A toy puppy looks to the side when its head turns. Behind each opening of its face sits a white eyeball that swings 15° each way about an upright axis. One shape should serve both sides. Positions are from the eye's centre.

- The opening is 7.7 mm wide and 8.5 mm high. Behind it the face leaves a round hollow of 5.25 mm radius.
- Bearings above and below: 1.8 mm holes, from 5.35 to 6.75 mm out. They are open to the rear until a cover closes them.
- A link lies behind the eyes with its underside 2.6 mm below centre. Its 1.6 mm pin points down, 8.4 mm behind the axis, and must drive the eye.
- A post between the two eyes stands 4 mm to the inner side, from 2.8 to 5.6 mm back.
- A child's finger can rub the eye with 10 N.
- 400,000 a year.

I mould ball, spindles and crank in one piece of white ABS, symmetrical about its middle so that it fits left and right.

The ball is 10 mm across, which leaves 0.25 mm in the hollow and is too large for the opening. It is cut off 1.4 mm behind the centre and hollowed from there to a 1.4 mm wall. The hollow stops just above the crank, so the crank grows out of solid plastic.

The 1.6 mm spindles have collars at 5.2 mm that set the height with 0.15 mm of float at each end. The crank is 3.8 mm wide and 1.2 mm thick at its 1.8 mm hole, and runs 0.15 mm under the link. At full swing it still clears the post.

Rubbing with 10 N at 5 mm puts 6 N on the crank. Over 7 mm that gives about 12 MPa at its root.

CAD program (build123d, mm):

```python
"""Eye. A hollow ball on two spindles, with a crank to the rear."""

from math import radians, tan
from build123d import *

RIB = 1
DRAFT = 1
RIB_DRAFT = 0.6
PLAY = 0.1
GAP = 0.3
END_FLOAT = 0.15
LEAD = 0.3
TO_WALL = 12  # rear end of the wedge that tapers the crank, past the crank's tip
LINK_PIN_D = 1.6
LINK_EYE_D = 3.8
HEAD_AT = (-17.5, 3)  # (y, z) of the head's middle from the neck's pivot, which is level with the link
EYE_AT = (-7.4, -1)
EYE_R = 5
EYE_BACK, EYE_WALL, EYE_SPINDLE_D, EYE_SPINDLE_L, EYE_COLLAR_D, EYE_SEAT, EYE_CRANK = 1.4, 1.4, 1.6, 1.3, 2.4, 5.35, 8.4
EYE_BAR_T = 1.2
Y = Vector(0, 1, 0)
Z = Vector(0, 0, 1)
FAR = 120


def peg(at, way, d, length, draft=DRAFT):
    """A round boss or hole, d across at its start, that narrows by its draft."""
    plane, end = Plane(origin=at, z_dir=way), d / 2 - length * tan(radians(draft))
    return Solid.make_cone(d / 2, end, length, plane) if draft else Solid.make_cylinder(d / 2, length, plane)


def pin(at, way, d, length, draft=0):
    """A pin with a lead-in at its tip."""
    body = peg(at, way, d, length, draft)
    tip = max(body.edges().filter_by(GeomType.CIRCLE), key=lambda e: e.arc_center.dot(Vector(way)))
    return body.chamfer(LEAD, None, [tip])


def ball(at, r, way=Z):
    return Solid.make_sphere(r, Plane(origin=at, z_dir=way))


def beyond(at, way):
    """All that lies on one side of a plane."""
    return Solid.make_cylinder(FAR, FAR, Plane(origin=at, z_dir=way))


def prism(plane, corners, length, draft=0):
    face = Face(Wire.make_polygon([plane.from_local_coords(c) for c in corners]))
    face = face if face.normal_at().dot(plane.z_dir) * length > 0 else -face
    return Solid.extrude_taper(face, plane.z_dir * length, draft) if draft else Solid.extrude(face, plane.z_dir * length)


EYE_LINK_Z = -HEAD_AT[1]
EYE_TAB_Z = EYE_LINK_Z - EYE_AT[1] - EYE_BAR_T - END_FLOAT  # the middle of an eye's crank, under the link

inside, r = EYE_R - EYE_WALL, LINK_EYE_D / 2
side = [(y, EYE_BAR_T / 2 + (EYE_CRANK - y) * tan(radians(RIB_DRAFT))) for y in (-1, TO_WALL)]
with BuildPart() as crank:
    with BuildSketch(Plane.XY.offset(EYE_TAB_Z)):
        Polygon((-r - 0.1, 0), (r + 0.1, 0), (r, EYE_CRANK), (-r, EYE_CRANK), align=None)
        with Locations((0, EYE_CRANK)):
            Circle(r)
            Circle(LINK_PIN_D / 2 + PLAY, mode=Mode.SUBTRACT)
    extrude(amount=EYE_BAR_T, both=True)
    wedge = [(y, EYE_TAB_Z + half) for y, half in side] + [(y, EYE_TAB_Z - half) for y, half in side[::-1]]
    add(prism(Plane.YZ.offset(-EYE_R), wedge, 2 * EYE_R), mode=Mode.INTERSECT)
with BuildPart() as hollow:
    add([ball((0, 0, 0), inside, Y), peg((0, -GAP, 0), Y, 2 * inside, EYE_R, -DRAFT)])
    add(beyond((0, 0, EYE_TAB_Z + EYE_BAR_T / 2 + GAP), -Z), mode=Mode.SUBTRACT)
with BuildPart() as part:
    add(ball((0, 0, 0), EYE_R, Y))
    add([beyond((0, EYE_BACK, 0), Y), hollow.part], mode=Mode.SUBTRACT)
    for way in (Z, -Z):
        add(peg(way * (EYE_SEAT - END_FLOAT), -way, EYE_COLLAR_D, RIB, 0))
        add(pin(way * (EYE_SEAT - RIB), way, EYE_SPINDLE_D, EYE_SPINDLE_L + RIB))
    add(crank.part)

result = part.part
```
